Design the ring that forms a movable shoulder on a plain 28 mm h9 steel shaft, and that carries one M8 x 1.25 cup point set screw whose axis crosses the shaft axis at right angles. The screw is 8 mm long, with 0.8 mm of chamfer at its top and 2 mm of taper at its tip; tightened to 20 N m it presses on the shaft with 12.5 kN, sinks in 0.25 mm, and must then lie below the ring's outer surface. Flat hubs touch either face between 30 and 40 mm diameter, square to the bore within 0.1 mm, and push with up to 7 kN before the ring slips; the room is 50 mm in diameter and 20 mm along the shaft, the ring may weigh 155 g, the air is dry, and 20,000 are needed a year at low cost.

The screw sets the wall. At 45 mm outside and 28 H8 inside, the wall is 8.5 mm, so the tight screw lies 0.75 mm under the rim with 5.2 mm of full thread. Thread shear is then about 128 MPa, against 175 at yield.

The ring is weakest beside the tapped hole. At 18 mm wide, with the hole at mid-width, 10 mm of metal remains and carries about 53 N m after chamfers. I estimate 40 to 45 N m there, to be tested; a 16 mm ring would have no margin.

Free-cutting steel 11SMnPb30 turns quickly from bar and keeps the cost down. The hole is drilled and tapped through one wall before the bore is finished, so the last cut clears its burr. One face is cut in the same chucking as the bore, to run true with it. The other is then turned with that face seated flat in soft jaws, so that it too stays square to the bore within 0.1 mm.

Chamfers of 1 mm at the rim and 0.5 mm at the bore leave each face flat from 29 to 43 mm. Black oxide and oil suit dry air and hardly change the bore.

The part in CadQuery (millimetres):

```python
"""Collar. The ring: bore along Z, front face toward +Z, tapped hole toward +Y."""

import cadquery as cq

BORE_D = 28  # ISO 286 H8, slides on a 28 h9 shaft
OUTER_D = 45
WIDTH = 18
RIM_CHAMFER = 1  # on both faces
BORE_CHAMFER = 0.5  # on both faces
THREAD_D = 8  # ISO 261 M8, 6H on 6g
SINK_D = 9
SINK_ANGLE = 90
OUTER_R = OUTER_D / 2

collar = (
    cq.Workplane("XY")
    .circle(OUTER_R)
    .circle(BORE_D / 2)
    .extrude(WIDTH / 2, both=True)
    .edges(cq.selectors.RadiusNthSelector(-1))
    .chamfer(RIM_CHAMFER)
    .edges(cq.selectors.RadiusNthSelector(0))
    .chamfer(BORE_CHAMFER)
)

# Tapped through one wall, at mid-width
collar = (
    collar.copyWorkplane(cq.Workplane("ZX", origin=(0, OUTER_R, 0)))
    .pushPoints([(0, 0)])
    .cskHole(THREAD_D, SINK_D, SINK_ANGLE, depth=OUTER_R)
)

result = collar
```
